When a crane lowers a 210 kg satellite onto its ground support, two of these bring it into line before the faces meet.

- Each stands in the support's flat aluminium seat, which is 12 mm thick, and must stay there for good.
- It enters a 12 mm hole, 26 mm deep, in the satellite's aluminium ring. The ring's lower face comes to rest on the seat.
- The satellite may arrive 4 mm off to any side.
- A centring step 3 mm high on the seat, and the ring's switches, must meet their partners only once the satellite is in line.
- On a 1 m sling, 4 mm of offset pushes back with 8 N. Allow for a knock of 200 N at the tip.
- Two are made a year.

A 3 mm tip in a 12 mm hole catches 4.5 mm of offset, a little more than the 4 mm asked. From there a 14 mm cone leads the ring inward to a straight part, 11.6 mm across and 10 mm long. The ring is therefore within 0.2 mm of its place while it is still 10 mm up, well before the 3 mm step. The pin is 24 mm high, which leaves 2 mm over its tip.

The shank is 8.04 mm across and 10 mm long, with a 1 mm lead, and is pressed into an 8 mm hole. A 200 N knock at the tip bends it with 200 × 24 / 51 mm³ = 94 MPa.

Stainless 303 turns easily and wears less than the aluminium that slides over it. The shank is turned first, then the pin is parted off and coned.

The model, in CadQuery:

```python
"""Guide pin. Catches the hanging satellite 4 off its place, and has it in line before its face and switches touch."""

import cadquery as cq

GUIDE_PIN_D = 11.6
GUIDE_PIN_H = 24
GUIDE_PIN_CONE = (3, 14)
GUIDE_PIN_SHANK = (8, 10)


def turn(points):
    """Revolves an outline of (diameter, z) about z."""
    outline = cq.Workplane("XZ").polyline([(d / 2, z) for d, z in points]).close()
    return outline.revolve(360, (0, 0), (0, 1))


(hole, length), (tip, cone) = GUIDE_PIN_SHANK, GUIDE_PIN_CONE
shank = hole + 0.04
pin = turn([(0, -length), (hole - 1, -length), (shank, 1 - length), (shank, 0), (GUIDE_PIN_D, 0), (GUIDE_PIN_D, GUIDE_PIN_H - cone), (tip, GUIDE_PIN_H), (0, GUIDE_PIN_H)])

result = pin
```
